Give a motorised prosthetic thumb its outer form. We make 20 a year, and the thumb should reach 85 to 95 mm from its bending pivot.

Distances run along the thumb from that pivot, in mm.

- Aluminium sleeve: 17.2 across, ending at 52, with one rib out to 10 from its axis. The rib points along the bending axis, to the right as you face the gripping side with the tip up. It is 5 wide at its face, and its flanks run tangent into the round. M2 threads are in the rib at 33 and 48. You slide on from the tip.
- Motor: 15 across, ending at 60. Its flat lead, 7.4 wide and 1 thick, leaves the end and turns back along the side opposite the rib.
- Root shell: ends at 27.85 as an oval 24.4 × 25, a superellipse of exponent 2.5; continue it. The 24.4 lies along the rib, and the centre is 0.7 from the sleeve's axis, toward the gripping side.
- A glued rubber pad covers the gripping side of the tip, from about 60 on. Give it a seat.

A push of 45 N on the pad at 73 must reach the sleeve. Dry rooms, skin contact, knocks.

The push acts 21 mm beyond the sleeve, so the cover works as a lever on it. Over the 24 mm of overlap it presses the sleeve's end with 45 × 45 / 24, about 85 N, which is light for PA12. The bore follows sleeve and rib with 0.2 mm play. Two countersunk M2 screws keep the cover on. Their heads seat without play, so they also stop it turning and take the first of the push, until the nylon under them gives and the bore bears on the sleeve. Even if they took all of it, the one at 48 would press its seat with 45 × 40 / 15 = 120 N, about 31 MPa on nylon that bears some 45. Tightened, they draw the bore on to the rib's face. If they work loose, the rib catches the cover after about 3° of turn.

Nylon powder printing suits a sculpted outside with a fitted inside. Beyond the sleeve the bore is 16 mm across and ends at 64.5 mm, which leaves the lead room to turn. A channel 7.8 mm wide takes it back, with about 2 mm of wall outside it.

The outside starts 0.3 mm from the root shell with the same oval and closes at 91 mm. The pad's seat is cut across the gripping side in rounded steps. It keeps about 2 mm over the motor's room, and solid nylon behind the tip.

CAD program (CadQuery, mm):

```python
"""Thumb cover. The origin is on the bending pivot, whose axis is x; the thumb leans 39 degrees from z toward y.
SLEEVE_END, THUMB_SCREW_Z and THUMB_ROOM_Z are distances along the thumb, negative toward the tip."""

import math
import cadquery as cq

FLEX_ANGLE = 39
MODULE = 0.6
WHEEL_TEETH = 20
WORM_PITCH_D = 7
WORM_Y = -(WORM_PITCH_D + MODULE * WHEEL_TEETH) / 2
MOTOR_D = 15
HOLE_M2 = 2.2
SINK_M2 = 4.5
THUMB_SEAM = (14.7, 24, 34, 8.2, 12.2, 2.5)
THUMB_ROWS = [THUMB_SEAM, (20, 30.4, 39.8, 15.4, 12.2, 2.5), (25.5, 36.6, 45.6, 22.6, 12.2, 2.5), (31.4, 42, 51.6, 30.6, 12.1, 2.5),
              (35.4, 47.2, 56.8, 38.6, 12.1, 2.5), (37, 53, 58.6, 47.5, 11.7, 2.5), (38.7, 58.5, 58.4, 56, 10.7, 2.5),
              (41.3, 64, 58.5, 63, 9.2, 2.5), (44.2, 67.5, 58.6, 67.2, 7.8, 2.5), (47.5, 69.8, 58.3, 69.8, 6, 2.4),
              (51, 71, 57.2, 71.1, 3.5, 2.2), (53.8, 71.3, 55.4, 71.4, 0.9, 2)]
THUMB_PAD_LINE = [(30, 44.4), (41, 51.4), (44.6, 54.4), (50.6, 67), (52.4, 74)]
SEAM_GAP = 0.3
SLEEVE_D = 17.2
SLEEVE_END = -52
SLEEVE_RIB = (10, 2.5)
THUMB_SCREW_Z, THUMB_SCREW_X = (-17, -33, -48), 12  # one for the root shell and two for the cover, on the rib's side
THUMB_ROOM_Z, RIBBON_WAY = -64.5, (10, 3.9)


def sin(angle):
    return math.sin(math.radians(angle))


def cos(angle):
    return math.cos(math.radians(angle))


def even(rows, count):
    """Rows at even steps, on curves that pass through the given ones and never overshoot them."""
    steps = [math.dist(a[:4], b[:4]) for a, b in zip(rows, rows[1:])]
    rates = [[(v - u) / h for u, v in zip(a, b)] for a, b, h in zip(rows, rows[1:], steps)]
    slopes = [rates[0], *([2 * p * q / (p + q) if p * q > 0 else 0 for p, q in zip(a, b)] for a, b in zip(rates, rates[1:])), rates[-1]]
    out = []
    for i in range(count):
        s, k = i * sum(steps) / (count - 1), 0
        while k < len(steps) - 1 and s > steps[k]:
            s, k = s - steps[k], k + 1
        t, h = s / steps[k], steps[k]
        out.append([(1 + 2 * t) * (1 - t) ** 2 * a + t * (1 - t) ** 2 * h * p + t * t * (3 - 2 * t) * b + t * t * (t - 1) * h * q
                    for a, b, p, q in zip(rows[k], rows[k + 1], slopes[k], slopes[k + 1])])
    return out


def section(row):
    """The oval across the thumb."""
    y0, z0, y1, z1, half, n = row
    a, b = cq.Vector(0, y0, z0), cq.Vector(0, y1, z1)
    turns = [15 * k for k in range(24)]
    radii = [(abs(cos(t)) ** n + abs(sin(t)) ** n) ** (-1 / n) for t in turns]
    points = [(a + b) * 0.5 + (b - a) * (0.5 * r * cos(t)) + cq.Vector(half * r * sin(t), 0, 0) for t, r in zip(turns, radii)]
    return cq.Wire.assembleEdges([cq.Edge.makeSpline(points, periodic=True, parameters=list(range(25)))])


def countersunk(d, sink, depth, origin):
    """A countersunk hole along x whose head lies at the origin, with room above it."""
    return (
        cq.Workplane("XY", origin=origin)
        .polyline([(8, 0), (8, sink / 2), (0, sink / 2), ((d - sink) / 2, d / 2), (-depth, d / 2), (-depth, 0)])
        .close()
        .revolve(360, (0, 0), (1, 0))
    )


THUMB_DRIVE = ((0, 0, 0), (1, 0, 0), 180 - FLEX_ANGLE)  # the flexion drive in the thumb's frame: its motor points at the tip


def sleeve(z, length, play=0):
    """The thumb body's sleeve, with the rib that keys the covers and takes their screws."""
    reach, half = SLEEVE_RIB[0] + play, SLEEVE_RIB[1] + play
    r = SLEEVE_D / 2 + play
    touch = math.degrees(math.atan2(half, reach) + math.acos(r / math.hypot(reach, half)))
    x, y = r * cos(touch), r * sin(touch)
    return (
        cq.Workplane("XY", origin=(0, WORM_Y, z))
        .moveTo(x, -y)
        .lineTo(reach, -half)
        .lineTo(reach, half)
        .lineTo(x, y)
        .threePointArc((-r, 0), (x, -y))
        .close()
        .extrude(length)
    )


def thumb_room():
    """What the covers leave free for sleeve, motor and ribbon."""
    reach, half = RIBBON_WAY
    motor = cq.Workplane("XY", origin=(0, WORM_Y, THUMB_ROOM_Z)).circle((MOTOR_D + 1) / 2).extrude(SLEEVE_END - THUMB_ROOM_Z)
    ribbon = (
        cq.Workplane("XY", origin=(-reach / 2, WORM_Y, THUMB_ROOM_Z))
        .rect(reach, 2 * half)
        .extrude(-THUMB_ROOM_Z)
        .edges("|Z")
        .fillet(0.6)
    )
    return sleeve(SLEEVE_END - 0.5, -SLEEVE_END, 0.2).union(motor).union(ribbon).rotate(*THUMB_DRIVE)


def thumb_rows():
    y0, z0, y1, z1, *rest = THUMB_SEAM
    dy, dz = SEAM_GAP * sin(FLEX_ANGLE), SEAM_GAP * cos(FLEX_ANGLE)
    return [(y0 + dy, z0 + dz, y1 + dy, z1 + dz, *rest), *THUMB_ROWS[1:]]


def thumb_skin():
    return cq.Workplane(obj=cq.Solid.makeLoft([section(row) for row in even(thumb_rows(), 24)]))


def thumb_pad_side():
    first, last = THUMB_PAD_LINE[0], THUMB_PAD_LINE[-1]
    return (
        cq.Workplane("YZ", origin=(-15, 0, 0))
        .polyline([*THUMB_PAD_LINE, (first[0], last[1])])
        .close()
        .extrude(30)
        .edges(cq.selectors.BoxSelector((-1, 40, 50), (1, 51, 70)))  # the line's inner corners
        .fillet(6)
    )


def make_thumb_cover():
    cover = thumb_skin().cut(thumb_pad_side()).cut(thumb_room())
    for z in THUMB_SCREW_Z[1:]:
        cover = cover.cut(countersunk(HOLE_M2, SINK_M2, 3, (THUMB_SCREW_X, WORM_Y, z)).rotate(*THUMB_DRIVE))
    return cover


result = make_thumb_cover()
```
